Three planet pins in an impact wrench's gear carrier could work loose under hammering and walk out rearwards. Please design the piece that stops them. It also sets the distance between carrier and bearing.

The pins are 5 mm in diameter, centred 14 mm from the axis, and end flush with the carrier's rear face. The bearing starts 1 mm behind that face. It is a 6002 on the carrier's 15.01 mm journal. Its inner ring is about 20.4 mm across. Its seals lie 0.3 mm below its faces, and the outer ring, which stands still, begins at 28.2 mm diameter.

The piece turns with the carrier and passes the user's push, up to 300 N, to the inner ring. It runs in grease. We need 60,000 a year.

A flat ring clamped between carrier and inner ring does both jobs. It is 1 mm thick, to fill the gap.

The outside diameter is the real choice. The pins' inner edges lie at radius 11.5 mm, so the ring must pass 23 mm across to catch them, and stay under 28.2 mm to clear the fixed outer ring. At 26 mm it laps each pin by 1.5 mm and clears the outer ring by 1.1 mm all round. The recessed seals leave 0.3 mm behind it.

The 15.2 mm bore drops over the journal with 0.2 mm of play. The push spreads over the inner ring's face, 300 N / 146 mm² = 2 MPa, and nothing slides on the shim. It therefore needs no hardening: DC01 sheet, stamped and tumbled to take off the burr.

The part in FreeCAD (millimetres):

```python
"""Carrier shim."""

import FreeCAD as App
import Part
from FreeCAD import Vector

CARRIER_SHIM = (15.2, 26, 1)  # bore, outside, thickness: it laps the planet pins' ends and keeps them in


def ring(bore, outside, thickness, z=0):
    base = Vector(0, 0, z)
    return Part.makeCylinder(outside / 2, thickness, base).cut(Part.makeCylinder(bore / 2, thickness, base))


result = ring(*CARRIER_SHIM)
Part.show(result)
```
